Design the handlebar for a one-off youth-sized electric vehicle. It is held in two clamps, each 16 mm wide with a 19 mm bore, centred 28 mm to each side of the middle; measured from there, the middles of the hands lie about 243 mm out, 85 mm up and 41 mm back. Each end takes a 92 mm grip for 19 mm tube and then hand controls, which clamp on glued sleeves of 19.3 mm bore and 22.2 mm outside, up to 145 mm from the tip, all on a straight length; a rider may pull or push with 300 N on each grip, and a thin crossbar will be welded between the two sides 53 mm above the clamps.

Clamps and grips both ask for 19 mm, so the choice left is wall and steel. From the middle of a grip to the clamp's outer face is about 207 mm, and 300 N there gives 62 N m. A 1.5 mm wall has a section modulus of 335 mm³, so the tube sees about 185 MPa, or 197 MPa with the twist from the grip's height. S355 leaves nearly a factor of two, and it takes the crossbar's weld.

Four bends, all at a 38 mm centreline radius, need only one bending die. They leave about 100 mm straight in the middle, where the clamps take up 72 mm, and 162 mm at each end for the 145 mm of grip and controls.

The risers lean outward by 22 degrees, and the ends sweep back by 54 mm to bring the grips to the hands. The bar is 574 mm from tip to tip.

The model, in CadQuery:

```python
"""Handlebar. z is up and +y points back to the rider; the middle between the two clamps lies at (0, -204, 783)."""

import math
import cadquery as cq

COLUMN_Y = -204
BAR_D, BAR_WALL, BAR_R, BAR_Z = 19, 1.5, 38, 783
BAR_PATH = [(76, COLUMN_Y, BAR_Z), (108, COLUMN_Y, 863), (287, -150, 870)]


def both_halves(half):
    """The points of a path that is symmetric about x = 0, from those of one half."""
    return [*half, *[(-c[0], *c[1:]) for c in reversed(half) if c[0]]]


BAR_POINTS = both_halves(BAR_PATH[::-1])

spots = [cq.Vector(*p) for p in BAR_POINTS]
centre = []
last = spots[0]
for before, spot, after in zip(spots, spots[1:], spots[2:]):
    into, out = (spot - before).normalized(), (after - spot).normalized()
    leg = BAR_R * math.tan(into.getAngle(out) / 2)
    start, end = spot - into * leg, spot + out * leg
    centre.append(cq.Edge.makeLine(last, start))
    centre.append(cq.Edge.makeTangentArc(start, into, end))
    last = end
centre.append(cq.Edge.makeLine(last, spots[-1]))

result = (
    cq.Workplane(cq.Plane(origin=spots[0], normal=spots[1] - spots[0]))
    .circle(BAR_D / 2)
    .circle(BAR_D / 2 - BAR_WALL)
    .sweep(cq.Wire.assembleEdges(centre))
)
```
